Design the rail wheel for a 2 t transfer cart. It runs on 15 kg/m rail, 1,435 mm between the heads, with its middle plane 737 mm from the track's centre and its axle 150 mm above rail top. It must guide itself on the rail's inner side. The axle's seat is 60.08 mm in diameter and 110 mm long, centred on the wheel, with a 70 mm collar at one end. Driven axles carry a key 18 mm wide and 90 mm long that stands 4 mm proud. Bearing housings begin 63 mm either side of the middle plane. The wheel carries up to 17 kN and 315 N m, and for moments 630 N m. One wheel must serve driven and idle axles; 120 are needed a year.

At 120 a year a sand casting is worth its pattern, and 42CrMo4 can be quenched and tempered for a tread that rolls on steel. Tread and bore are ground afterwards.

The tread is 300 mm in diameter and 70 mm wide. A 340 mm flange on the inner side starts 5.5 mm from the rail head, so the pair can settle without binding.

Between hub and rim the casting is hollowed from both sides down to a 30 mm web. The pocket walls slope by 10 degrees or more, so the pattern draws, and meet the web in 10 mm radii. The rim stays at least 30 mm thick under the tread.

The hub is 110 mm long, like its seat, and is cast solid and bored to 60 mm for a press fit. Every wheel gets the keyway, so one part suits all axles. At 630 N m the key bears with 21 kN on 4 x 72 mm, or 73 MPa.

The part in build123d (millimetres):

```python
"""Wheel."""

from build123d import *

TREAD_D, FLANGE_D, TREAD_W, WHEEL_FLANGE_W = 300, 340, 70, 20
HUB_D, HUB_L, RIM_D, WHEEL_WEB, WHEEL_BORE = 110, 110, 240, 30, 60
WHEEL_KEY = (18, 11, 90, 7)
WHEEL_KEYWAY = 34.4
CUT = Mode.SUBTRACT


def block(xs, ys, zs, mode=Mode.ADD):
    """A box between the given limits."""
    with Locations((xs[0], ys[0], zs[0])):
        Box(xs[1] - xs[0], ys[1] - ys[0], zs[1] - zs[0], align=Align.MIN, mode=mode)


def outline(*corners):
    """A polygon; a third number at a corner is its radius."""
    area = sum(a[0] * b[1] - a[1] * b[0] for a, b in zip(corners, corners[1:] + corners[:1]))
    with BuildSketch() as shape:
        Polygon(*[c[:2] for c in corners[:: 1 if area > 0 else -1]], align=None)
        for x, y, radius in (c for c in corners if len(c) == 3):
            fillet(shape.vertices().sort_by_distance((x, y, 0))[0], radius)
    return shape.sketch


def turned(profile, mode=Mode.ADD):
    """Revolves (diameter, z) points about Z."""
    revolve(Plane.XZ * outline(*[(p[0] / 2, *p[1:]) for p in profile]), Axis.Z, mode=mode)


def bored(d, start, end, edge=0.5):
    """The profile of a through bore with a lead-in at both mouths."""
    return [(0, start), (d + 2 * edge, start), (d, start + edge), (d, end - edge), (d + 2 * edge, end), (0, end)]


RIM_W = TREAD_W + WHEEL_FLANGE_W
TREAD_FROM = WHEEL_FLANGE_W - RIM_W / 2


def wheel_pocket(side):
    """The cast hollow between hub and rim on one side of the web."""
    return [(HUB_D, side * (HUB_L / 2 + 5)), (HUB_D + 16, side * WHEEL_WEB / 2, 10), (RIM_D - 16, side * WHEEL_WEB / 2, 10), (RIM_D + 8, side * (HUB_L / 2 + 5))]


WHEEL_PROFILE = [
    (0, -HUB_L / 2), (RIM_D - 60, -HUB_L / 2), (RIM_D - 60, -RIM_W / 2), (FLANGE_D - 6, -RIM_W / 2), (FLANGE_D, 3 - RIM_W / 2), (FLANGE_D, TREAD_FROM - 7),
    (FLANGE_D - 8, TREAD_FROM - 3), (TREAD_D + 6, TREAD_FROM - 1), (TREAD_D, TREAD_FROM + 2), (TREAD_D, RIM_W / 2 - 3), (TREAD_D - 6, RIM_W / 2),
    (RIM_D - 60, RIM_W / 2), (RIM_D - 60, HUB_L / 2), (0, HUB_L / 2),
]

with BuildPart() as wheel:
    turned(WHEEL_PROFILE)
    for side in (-1, 1):
        turned(wheel_pocket(side), CUT)
    turned(bored(WHEEL_BORE, -HUB_L / 2, HUB_L / 2, 1), CUT)
    block((0, WHEEL_KEYWAY), (-WHEEL_KEY[0] / 2, WHEEL_KEY[0] / 2), (-HUB_L / 2, HUB_L / 2), CUT)

result = wheel.part
```
